- Holds the motor's data where an installer can read them for as long as the motor lasts.
- It lies on a flat cast-iron pad, 88 x 34 mm, on the side of the frame. The pad's centre is the datum.
- Two grooved steel pins, 2 mm nominal and 2.04 mm over the grooves, are driven into the pad 38 mm to each side of the centre, on its long axis. They are 5 mm long under a 3.5 mm head, and at least 4 mm must sit in the iron.
- The data need a clear flat field of at least 70 x 28 mm between the pin heads.
- The frame may warm by 60 K in service. Dust and occasional hosing reach the plate, and hands brush past its edges.
- We build 20,000 motors a year, with one plate each.

This is a flat label that must survive water and heat, so I stamp it from 0.6 mm aluminium sheet, which does not rust. One stroke of a compound die pierces and blanks it. Tumbling then takes off the burr, and paint gives the data their ground.

At 84 x 32 mm it stays inside the pad by 2 mm at the ends and 1 mm along the sides, so no edge overhangs. The corners have a 3 mm radius, because hands pass there. Between the pin heads 72.5 mm is free for the data.

The two holes are 2.3 mm, which gives the pins 0.26 mm of play. Over 76 mm, warming by 60 K makes aluminium grow about 76 x 12e-6 x 60 = 0.05 mm more than iron, so the plate does not buckle between its pins. The heads still lap each hole by at least 0.4 mm all round.

The thin sheet leaves 4.4 mm of each pin in the iron.

The model, in build123d:

```python
"""Rating plate."""

from build123d import *

PLATE = (84, 32)
PLATE_T = 0.6
PLATE_HOLE = 2.3
PIN_SPAN = 76


def grid(dx, dy, nx=2, ny=2, x=0, y=0):
    return [(x + (i - (nx - 1) / 2) * dx, y + (j - (ny - 1) / 2) * dy) for j in range(ny) for i in range(nx)]


PINS = grid(PIN_SPAN, 0, 2, 1)

with BuildPart() as plate:
    with BuildSketch():
        RectangleRounded(*PLATE, 3)
        with Locations(*PINS):
            Circle(PLATE_HOLE / 2, mode=Mode.SUBTRACT)
    extrude(amount=PLATE_T)

result = plate.part
```
